- Joins two AA cells in series at one end of a toy's battery box: the plus pole of one, the minus pole of the other.
- Datum: middle of the contact's lower edge, level with the box's rim.
- Cells: centres 7.35 mm to each side, 2.9 mm up.
- Plus pole: a pip about 5 mm across that may stand out only 1 mm. The box's lips keep the cell's shoulder 1.1 mm from the contact's face.
- Minus pole: reached by a coil spring, 3.6 mm inside, soldered on. It presses with 4 N.
- Box slot: 25.9 mm wide, 8.9 mm deep, narrowing to 0.32 mm in thickness; open at the rim. In front of each cell's centre the lips leave a gap 8.6 mm wide, also open at the rim, which lets in what stands out from the plate. Nothing may stand below the rim.
- Current up to 0.8 A.
- Must resist damp air and stay in place when cells are changed.
- Make 200,000 a year.

A flat plate in a slot is the cheapest bridge, so the part is dimpled and blanked from 0.4 mm mild steel strip in one die. Nickel plating keeps the surface conducting, stops rust and takes solder.

A short pip would stop 0.1 mm away from a flat plate. A dimple 0.6 mm high closes that gap with margin. The same dimple at the minus pole is 3.4 mm across at its base, so it centres the 3.6 mm spring for soldering. Both come from the same punch shape.

The plate is 25.7 mm wide and 8.9 mm high, and ends flush with the rim. Each side edge has a barb 0.3 mm proud, sloped toward the leading edge and square behind. It slides in, then bites about 0.17 mm into the plastic when something pulls it out. Corners are rounded to 0.4 mm, so that they enter the slot without shaving it.

The model, in build123d:

```python
"""Bridge contact. Joins the two cells in series."""

import math
from build123d import *

CUT = Mode.SUBTRACT
DRAFT = 0.75
CELL_Y = 39.5
CELL_Z = 7.35
DOOR_TOP = 36.5
CONTACT_THICK, CONTACT_WIDTH, CONTACT_Y, TAG_WIDTH, TAG_TOP, TAG_HOLE = 0.4, 11, (DOOR_TOP + 0.1, 45.5), 3.4, 51.8, 1.2  # the plates end flush with the box's rim, clear of the door
CONTACT_RADIUS, TAG_HOLE_Y = 0.4, TAG_TOP - TAG_WIDTH / 2
DIMPLE_D, DIMPLE_HIGH = 2.2, 0.6  # reaches a cell's pip past the slot's lips, or centres a spring
CONTACT_BARB = (0.3, 5.7, 7.7)  # height, and from and to up the edge


def post(at, d, z0, z1, flare=DRAFT):
    """A round post along Z, d across at z0. It widens toward z1 by flare (degrees)."""
    plane, high = Plane((*at, z0), z_dir=(0, 0, z1 - z0)), abs(z1 - z0)
    return Solid.make_cone(d / 2, d / 2 + high * math.tan(math.radians(flare)), high, plane) if flare else Solid.make_cylinder(d / 2, high, plane)


def contact_outline(width, tag):
    """A plate's corners, with a barb on each edge and with or without a solder tag."""
    (barb, barb_from, barb_to), half, plate = CONTACT_BARB, width / 2, CONTACT_Y[1] - CONTACT_Y[0]
    right = [(half, 0), (half, barb_from), (half + barb, barb_from), (half, barb_to), (half, plate)]
    if tag:
        right += [(TAG_WIDTH / 2, plate), (TAG_WIDTH / 2, TAG_TOP - CONTACT_Y[0])]
    return right + [(-x, y) for x, y in right[::-1]]


width = 2 * CELL_Z + CONTACT_WIDTH
dimples = [CELL_Z, -CELL_Z]
tag = False

with BuildPart() as contact:
    with BuildSketch() as plan:
        Polygon(*contact_outline(width, tag), align=None)
        fillet([v for v in plan.vertices() if not CONTACT_BARB[1] - 0.1 < v.Y < CONTACT_BARB[2] + 0.1], CONTACT_RADIUS)
        if tag:
            with Locations((0, TAG_HOLE_Y - CONTACT_Y[0])):
                Circle(TAG_HOLE / 2, mode=CUT)
    extrude(amount=CONTACT_THICK)
    for z, mode in ((CONTACT_THICK, Mode.ADD), (0, CUT)):
        add([post((x, CELL_Y - CONTACT_Y[0]), DIMPLE_D, z + DIMPLE_HIGH, z, 45) for x in dimples], mode=mode)

result = contact.part
```
